Closing the rear of a 36 mm air cylinder that opens a paint needle, this cover also carries the return spring and ends the stroke. From the cylinder's open end, the piston's back rests 6 mm inside and must stop after 3 mm of travel. The spring is 24 mm across, needs 26 mm of length with the piston at rest, and pushes with 103 to 129 N; control air drives the piston back with 452 N in about 25 ms. A screwed ring of 54.4 mm bore, with a 41.4 mm opening in its rear lip, holds the cover on the cylinder's end face. The room behind the piston must breathe. The head is charged to 100 kV and splashed with solvent. Build 500 a year.

Near a charged head I want no large piece of metal, so the cover is turned from acetal, which also takes the piston's blows quietly.

A spigot of 35.9 mm centres it in the cylinder and reaches 3 mm in. Its end is the stop: the piston starts 6 mm inside and so travels 3. The end face, 25 to 34.9 mm across, has 466 mm², and even the full 452 N makes only 1 MPa there.

The spring stands in a 25 mm bore whose floor lies 20 mm behind the cylinder's end, which gives the 26 mm. A boss of 41 mm surrounds it and passes through the ring's opening, with 4 mm of floor. The ring's lip clamps a flange 53 mm across and 4 mm thick.

A 2 mm vent goes through the floor. The piston displaces 3 cm³ in 25 ms, about 39 m/s in the vent, which holds up hardly any pressure.

CAD program (CadQuery, mm):

```python
"""Rear cover. The cylinder's open end lies at z = -92, and z rises into the cylinder."""

import cadquery as cq

BODY_REAR = -92
PISTON_D = 36
PISTON_BACK = -86
STROKE = 3
BOSS_D = 41
BOSS_END = -116
REAR_LIP = -96
SPRING_FLOOR = BOSS_END + 4
rear_cover_outside = [(BOSS_D - 2, BOSS_END), (BOSS_D, BOSS_END + 1), (BOSS_D, REAR_LIP), (53, REAR_LIP), (53, BODY_REAR), (PISTON_D - 0.1, BODY_REAR),
                      (PISTON_D - 0.1, PISTON_BACK - STROKE - 0.5), (PISTON_D - 1.1, PISTON_BACK - STROKE)]

# Half a turned section from (diameter, z) corners with rising z
half_section = [(0, BOSS_END), *((d / 2, z) for d, z in rear_cover_outside), (0, PISTON_BACK - STROKE)]

cover = (
    cq.Workplane("XZ")
    .polyline(half_section)
    .close()
    .revolve(360, (0, 0), (0, 1))
    .faces(">Z")
    .workplane()
    .hole(25, PISTON_BACK - STROKE - SPRING_FLOOR)
    .faces("<Z")
    .workplane()
    .hole(2, SPRING_FLOOR + 1 - BOSS_END)  # vent
)

result = cover
```
